Measured from the elbow axis and its own underside, this second link of a robot arm carries three motors and, 275 mm ahead, the tool shaft. At the elbow a reducer seats 14.5 mm up (70 mm pilot, twelve M3 on 62 mm) while its 90 mm ring turns below, reaching 5 mm up; its motor seats 31.5 mm up (50 mm pilot, four M5 on 70 mm). The shaft's nut has a 48 mm body and a 64 mm flange seated 7 mm up, with six M4 on 56 mm; drive plates rest 55 mm up on M4 screws 45 mm to each side at 56, 92, 120, 145, 172 and 197 ahead, over belts whose lower edges run 20.25 and 41.5 mm up. A cable bracket needs a flat 60.5 mm behind, from a ledge 20 mm up, with two M4 10 mm to each side and 38 mm up, and an M8 stop screw 55.5 ahead takes 4 kN. The rim also takes M4 screws for the plate of the shaft's second nut (221 ahead and 41 to each side, 262 and 42), for a cover (238 ahead and 45.5 to each side, 17 behind and 44) and for two earth wires (24 ahead and 48 to the left, 41 behind and 25 to the left). A cap under the nose has three M3 on 80 mm round the shaft, one of them toward the elbow. The tool pushes with 150 N, the elbow drives with 56 N m; 1,500 yearly, indoors.

The motors and drive plates are fitted from above, so the arm is an open tray: A356, gravity die cast, with 5.5 mm floor and walls. It draws from two die halves without a core.

The push bends it with 150 N × 275 mm = 41 N m at the elbow. There a dome rises from the floor and holds both pilots in line: 70 mm for the reducer and 50 mm for the motor, with their seats 17 mm apart. A 94 mm recess, 7.5 mm deep, leaves the turning ring 2 mm at its rim and 2.5 mm above.

The plates' bosses run from floor to rim and merge into the walls, so all their faces are milled at one height. A boss under the nose lengthens the nut's bore to 13 mm. The stop screw has 14 mm of thread. Small ribs stand 4 mm under the belts, to catch them while they are slack during assembly.

The part in CadQuery (millimetres):

```python
"""Outer arm."""

import math
import cadquery as cq

OUTER_LENGTH = 275
INNER_Z = 179
OUTER_Z = 241
STOCK = 1.5  # on the castings' machined faces
LEAD_IN = 0.5
EDGE_BREAK = 0.5
STOP_SCREW = (8, 16)
SEAT_WALL, SEAT_SINK = 17, 4.5  # from a joint motor's face to its reducer, and the screws' counterbores
MOTOR_PILOT, MOTOR_CIRCLE = 50, 70
GEAR_SPLINE, GEAR_LENGTH, GEAR_INNER_CIRCLE = 70, 28.5, 62
CORD_GROOVE = (2, 1.15)
MOTOR_SEAL_D, MOTOR_LEAD_IN = 53.8, 0.3  # the recess for the O-ring round a joint motor's pilot
INNER_DEPTH = 51
ELBOW_RECESS = 3
ELBOW_STOP_RADIUS = 55.5
OUTER_PLAN = (-2, 61.5, OUTER_LENGTH, 53, 2600)  # rear centre and radius, nose centre and radius, flank radius
RIM, OUTER_WALL, OUTER_FLOOR = 55, 5.5, 5.5
ELBOW_SEAT = INNER_Z + INNER_DEPTH - ELBOW_RECESS + GEAR_LENGTH - OUTER_Z
ELBOW_MOTOR_Z = ELBOW_SEAT + SEAT_WALL
RING_POCKET, DOME_LOW, DOME_RADIUS = (94, 7.5), 14, 43
MOTOR_FACE_D, SPLINE_FACE_D = 82, 68
SPLINE_SEAT, SPLINE_PAD, SPLINE_BOSS = 7, 43, (33, 6)
BOSS_Y = 45
BOSS_RADIUS = 5.5
BOSS_DRAFT = 1.5
LIFT_FEET, ROLL_FEET, COUNTER_FEET = (56, 92), (120, 145), (172, 197)
NUT_FEET, ARM_EARTH = ((221, 41), (262, 42)), [(24, 48), (-41, 25)]
BRACKET_SEAT, BRACKET_LEDGE = -60.5, 20  # the flat on the rear, and the ledge on which the harness bracket stands
BRACKET_PAD, BRACKET_SCREW = 8.5, (10, 38)  # the wall behind that flat, and its screws' y and z
FLUTES = ((238, 45.5), (-17, 44))  # x and y of the cover's screws
NOSE_CIRCLE = 80
BRACKET_LEG = 36
NUT_BODY = 48
NUT_FLANGE = 64
NUT_CIRCLE = 56
LIFT_BELT = (41.5, 10)
SECOND_BELT = (20.25, 15)
BELT_RESTS, REST_THICK, REST_GAP = ((197, 21.5, LIFT_BELT), (221, 19, SECOND_BELT), (252, 29.5, SECOND_BELT)), 5, 4  # ribs that catch a slack belt; a running one, on its lower flange, clears them by 3
COARSE = {2: 0.4, 3: 0.5, 4: 0.7, 5: 0.8, 6: 1.0, 8: 1.25, 10: 1.5}
CLEAR = {2: 2.2, 3: 3.4, 4: 4.5, 5: 5.5, 8: 9}
DRILL_POINT = 140


def polar(radius, angle, centre=(0, 0)):
    return centre[0] + radius * math.cos(math.radians(angle)), centre[1] + radius * math.sin(math.radians(angle))


def ring(circle, count, first=0, centre=(0, 0)):
    return [polar(circle / 2, first + 360 * k / count, centre) for k in range(count)]


def both(*spots):
    """The spots on either side of the X axis."""
    return [(x, side * y) for x, y in spots for side in (1, -1)]


def feet(places):
    return both(*[(x, BOSS_Y) for x in places])


def top(z):
    return cq.Workplane("XY", origin=(0, 0, z))


def underside(z):
    return cq.Workplane(cq.Plane((0, 0, z), (1, 0, 0), (0, 0, -1)))


def oval(work, x0, r0, x1, r1, flank, inset=0.0):
    """Two round ends on the X axis, joined by tangent arcs of radius flank."""
    span = x1 - x0
    along = ((flank - r0) ** 2 - (flank - r1) ** 2 + span ** 2) / (2 * span)
    centre = cq.Vector(x0 + along, -math.sqrt((flank - r0) ** 2 - along ** 2), 0)
    back, front = ((cq.Vector(x, 0, 0) - centre).normalized() for x in (x0, x1))
    p, m, q = (centre + way * (flank - inset) for way in (back, (back + front).normalized(), front))
    return (
        work.moveTo(q.x, q.y)
        .threePointArc((m.x, m.y), (p.x, p.y))
        .threePointArc((x0 - r0 + inset, 0), (p.x, -p.y))
        .threePointArc((m.x, -m.y), (q.x, -q.y))
        .threePointArc((x1 + r1 - inset, 0), (q.x, q.y))
        .close()
    )


def slab(inset, z0, z1, draft):
    """The arm's plan at z0, carried down to z1; it narrows on the way by the draft."""
    return oval(top(z0), *OUTER_PLAN, inset).extrude(z0 - z1, taper=draft).mirror("XY", (0, 0, z0))


def lean(height, draft):
    return height * math.tan(math.radians(draft))


def lug(spot, length, thick, way, high):
    """A slot-shaped boss or rib on the XY plane, with its nominal size at the top; it widens downwards by the draft."""
    wide = thick + 2 * lean(high, BOSS_DRAFT)
    return (
        cq.Workplane("XY", origin=(*spot, 0))
        .slot2D(length + wide, wide, way)
        .workplane(offset=high)
        .slot2D(length + thick, thick, way)
        .loft(ruled=True)
    )


def turned(*outline, at=(0, 0)):
    """A body of revolution about a vertical axis, from radii and heights."""
    return cq.Workplane("XZ", origin=(*at, 0)).polyline(outline).close().revolve(360, (0, 0, 0), (0, 1, 0))


def tapped(part, z, spots, d, depth):
    """Cuts blind tapped holes down from the height z."""
    core, deep = (d - COARSE[d]) / 2, depth + 3 * COARSE[d]
    cutter = turned((0, 0), (d / 2, 0), (d / 2, -depth), (core, -depth), (core, -deep),
                    (0, -deep - lean(core, 90 - DRILL_POINT / 2))).val()
    return part.copyWorkplane(top(z)).pushPoints(spots).cutEach(lambda spot: cutter.moved(spot), True)


def motor_mouth(face, way):
    """From a joint motor's bore out to its seat at the height face: the lead-in, and the O-ring's recess. way points into the metal."""
    bore, floor = MOTOR_PILOT / 2, face + way * CORD_GROOVE[1]
    return [(bore, floor + way * MOTOR_LEAD_IN), (bore + MOTOR_LEAD_IN, floor), (MOTOR_SEAL_D / 2, floor), (MOTOR_SEAL_D / 2, face)]


QUILL_AT = (OUTER_LENGTH, 0)
FLUTE_SPOTS = both(*FLUTES)
PLATE_SPOTS = feet(LIFT_FEET + ROLL_FEET + COUNTER_FEET)


def outer_outside():
    """The outer arm as the die's lower half forms it, with its stock and the elbow's cored bores."""
    pocket, pilot, bore = RING_POCKET[0] / 2 - STOCK, GEAR_SPLINE / 2 - STOCK, MOTOR_PILOT / 2 - STOCK
    low, high, seat = RING_POCKET[1] - STOCK, ELBOW_SEAT - STOCK, ELBOW_MOTOR_Z + STOCK
    boss, drop = SPLINE_BOSS
    return (
        slab(0, RIM + STOCK, 0, 1)
        .faces("<Z").edges().fillet(3)
        .union(turned((0, -drop), (boss - 0.5, -drop), (boss, 0), (0, 0), at=QUILL_AT))
        .cut(turned((0, 0), (pocket, 0), (pocket - 0.5, low), (pilot, low), (pilot - 0.5, high), (bore, high), (bore - 1, seat), (0, seat)))
    )


def outer_hollow():
    """The inside of the tray, and the cored bore for the spline nut."""
    nut, ((x0, y0), (x1, _)) = NUT_BODY / 2 - STOCK, NUT_FEET
    high = RIM + STOCK
    grow = lean(high, BOSS_DRAFT)
    room = slab(OUTER_WALL, high, OUTER_FLOOR, 1.5)

    for x, y in PLATE_SPOTS + both(FLUTES[1]) + ARM_EARTH:
        way = math.degrees(math.atan2(y, min(x, 0)))
        room = room.cut(lug(polar(10, way, (x, y)), 20, 2 * BOSS_RADIUS, way, high))

    long, wide = x1 - x0 + 2 * BOSS_RADIUS, 30
    foot = cq.Sketch().rect(long + 2 * grow, wide + 2 * grow).vertices().fillet(BOSS_RADIUS + grow).reset()
    head = cq.Sketch().rect(long, wide).vertices().fillet(BOSS_RADIUS).reset()
    for x, y in both(((x0 + x1) / 2, y0 + 10.5)):
        room = room.cut(
            cq.Workplane("XY", origin=(x, y, 0))
            .placeSketch(foot, head.moved(cq.Location(cq.Vector(0, 0, high))))
            .loft(ruled=True)
        )

    room = room.cut(
        cq.Workplane("XY", origin=(BRACKET_SEAT, 0, 0))
        .rect(2 * (BRACKET_PAD + grow), 2 * (BRACKET_LEG + grow))
        .workplane(offset=high)
        .rect(2 * BRACKET_PAD, 2 * BRACKET_LEG)
        .loft(ruled=True)
    )

    def inner_corner(e):
        return e.BoundingBox().zlen > RIM / 2 and e.geomType() != "LINE"

    def on_floor(e):
        box = e.BoundingBox()
        return abs(box.zmin - OUTER_FLOOR) + abs(box.zmax - OUTER_FLOOR) < 0.01

    room = room.edges().filter(lambda e: inner_corner(e) or on_floor(e)).fillet(2.5)

    seat = ELBOW_MOTOR_Z + STOCK
    dome = (
        turned((0, 0), (64, 0), (62, DOME_LOW), (DOME_RADIUS + 1, DOME_LOW), (DOME_RADIUS, seat), (0, seat))
        .edges("%CIRCLE").edges(cq.selectors.RadiusNthSelector(1)).fillet(2)
    )
    room = room.cut(dome)

    flange, seat = NUT_FLANGE / 2, SPLINE_SEAT + STOCK
    room = room.cut(turned((0, 0), (SPLINE_PAD + 1, 0), (SPLINE_PAD, SPLINE_SEAT), (0, SPLINE_SEAT), at=QUILL_AT))
    room = room.cut(turned((0, 0), (flange + 1, 0), (flange, seat), (0, seat), at=QUILL_AT))

    for x, y, (low, _) in BELT_RESTS:
        for spot in both((x, (y + BOSS_Y) / 2)):
            room = room.cut(lug(spot, BOSS_Y - y, REST_THICK, 90, low - REST_GAP))

    return room.union(turned((0, -SPLINE_BOSS[1]), (nut - 1, -SPLINE_BOSS[1]), (nut, seat), (0, seat), at=QUILL_AT))


c, pocket, pilot, bore, nut = LEAD_IN, RING_POCKET[0] / 2, GEAR_SPLINE / 2, MOTOR_PILOT / 2, NUT_BODY / 2
arm = outer_outside().cut(outer_hollow())
arm = arm.cut(top(RIM).box(1000, 400, 20, centered=(True, True, False)))

z, face = ELBOW_MOTOR_Z, MOTOR_FACE_D / 2
arm = arm.cut(turned(
    (0, 0), (pocket + c, 0), (pocket, c), (pocket, RING_POCKET[1]), (pilot + c, RING_POCKET[1]), (pilot, RING_POCKET[1] + c), (pilot, ELBOW_SEAT), (bore, ELBOW_SEAT),
    *motor_mouth(z, -1), (face, z), (face, z + 2 * STOCK), (0, z + 2 * STOCK)))
z, face = SPLINE_SEAT, SPLINE_FACE_D / 2
arm = arm.cut(turned(
    (0, -RIM), (nut, -RIM), (nut, z - c), (nut + c, z), (face, z), (face, z + 2 * STOCK), (0, z + 2 * STOCK), at=QUILL_AT))
arm = arm.cut(
    cq.Workplane("XY", origin=(BRACKET_SEAT - BRACKET_PAD / 2, 0, BRACKET_LEDGE))
    .box(BRACKET_PAD, 2 * BRACKET_LEG, RIM, centered=(True, True, False))
)
arm = arm.newObject(arm.faces(">Z").val().outerWire().Edges()).chamfer(EDGE_BREAK)

# plate, cover and earth screws
arm = tapped(arm, RIM, PLATE_SPOTS + both(*NUT_FEET) + FLUTE_SPOTS + ARM_EARTH, 4, 10.5)
# reducer screws
arm = arm.copyWorkplane(top(ELBOW_MOTOR_Z)).pushPoints(ring(GEAR_INNER_CIRCLE, 12)).cboreHole(CLEAR[3], 6.5, SEAT_SINK, SEAT_WALL)
# motor screws
arm = tapped(arm, ELBOW_MOTOR_Z, ring(MOTOR_CIRCLE, 4, 45), 5, 11.5)
# spline nut screws
arm = arm.copyWorkplane(underside(-SPLINE_BOSS[1])).pushPoints(ring(NUT_CIRCLE, 6, 0, QUILL_AT)).hole(4, SPLINE_SEAT + SPLINE_BOSS[1])
# nose cap screws
arm = arm.copyWorkplane(underside(0)).pushPoints(ring(NOSE_CIRCLE, 3, 60, QUILL_AT)).hole(3, SPLINE_SEAT)
# elbow buffer
arm = arm.copyWorkplane(underside(0)).pushPoints([(ELBOW_STOP_RADIUS, 0)]).hole(STOP_SCREW[0], DOME_LOW)
# bracket screws
BRACKET_FACE = cq.Plane((BRACKET_SEAT, 0, BRACKET_SCREW[1]), (0, 0, 1), (-1, 0, 0))
arm = arm.copyWorkplane(cq.Workplane(BRACKET_FACE)).pushPoints(both((0, BRACKET_SCREW[0]))).hole(4, BRACKET_PAD + 1)

result = arm
```
